Hand grips and foot shells click onto a therapy trainer's cranks. Your part is the freely turning socket they click onto, 600 a year.

Heights count from the crank bar's outer face. A fixed 17 mm spindle, ending at 53, carries two bearings, 17 x 40 x 12, from 5 to 17 and from 38 to 50. A spacer of 23 mm diameter lies between them.

The accessory's hub has a 44 mm bore, starts at height 2 and is 52 long. Its sprung latch is 7 mm thick, centred at height 25, and reaches in to 19.5 mm from the axis. The latch has a 22° ramp and must be pushed aside as the hub goes on. Hub and socket turn together.

A foot pushes with 1,000 N, 124 mm out from the bar. The outside stays bare to sweat and disinfectant, and sees hubs slid on and off daily.

Hubs scrape over this part every day, so a coating would wear through. Bare stainless 303 turns well, but its sulphur lets sweat and chlorine disinfectant pit it. So the socket is made of 316L, which withstands both far better, though it turns more slowly.

The outside is 43.92 mm, which leaves the hub 0.08 mm. A 48 mm collar at the foot stops the hub at height 2. The groove for the latch runs from 21 to 29, 1 mm wider than the latch, with a 19 mm radius that its tip doesn't touch. The outer end is chamfered at 22° to match the latch's ramp, so a push opens it.

Inside, a 40 mm seat at each end holds a bearing against a shoulder of 34 mm bore, which clears the spacer. That leaves a 2 mm wall under the groove. Even if the ring there took the foot's whole moment, about 103 N m, it would see only 53 MPa.

Outside, groove and outer seat are turned in one chucking, so the hub runs true. The inner seat follows.

The part in CadQuery (millimetres):

```python
"""Crank socket. Turns on the fixed spindle, with a bearing at each end; the accessory is latched on it and turns with it. Stainless 316L, left bare."""

import math
import cadquery as cq

HUB_BEARING = (17, 40, 12)
SOCKET_D = 44
GROOVE_Z = 21
GROOVE_D = 38
GROOVE_WIDE = 8
SOCKET_COLLAR = 48
SOCKET_PLAY = 0.08
LEAD_IN = 22
SPINDLE_END = 53
HUB_BEARINGS = (5, 38)  # heights over the crank bar
HUB_GAP = 2


def tan(angle):
    return math.tan(math.radians(angle))


def turned(*points):
    """A half section of radii and heights, revolved about z."""
    return cq.Workplane("XZ").polyline(points).close().revolve(360, (0, 0), (0, 1))


def socket_rim(high):
    """What a hub slips over, from its collar up: the latch rides over the chamfer and drops into the groove."""
    r, root = (SOCKET_D - SOCKET_PLAY) / 2, GROOVE_D / 2
    return [(SOCKET_COLLAR / 2, HUB_GAP), (r, HUB_GAP), (r, GROOVE_Z), (root, GROOVE_Z), (root, GROOVE_Z + GROOVE_WIDE), (r, GROOVE_Z + GROOVE_WIDE), (r, high - 1 / tan(LEAD_IN)), (r - 1, high)]


HUB_SHOULDERS = (HUB_BEARINGS[0] + HUB_BEARING[2], HUB_BEARINGS[1])

seat, (low, high), foot, top = HUB_BEARING[1] / 2, HUB_SHOULDERS, 0.8, SPINDLE_END - 0.5
socket = turned((seat + 0.4, foot), (SOCKET_COLLAR / 2, foot), *socket_rim(top), (seat + 0.3, top), (seat, top - 0.3), (seat, high), (seat - 3, high), (seat - 3, low), (seat, low), (seat, foot + 0.4))

result = socket
```
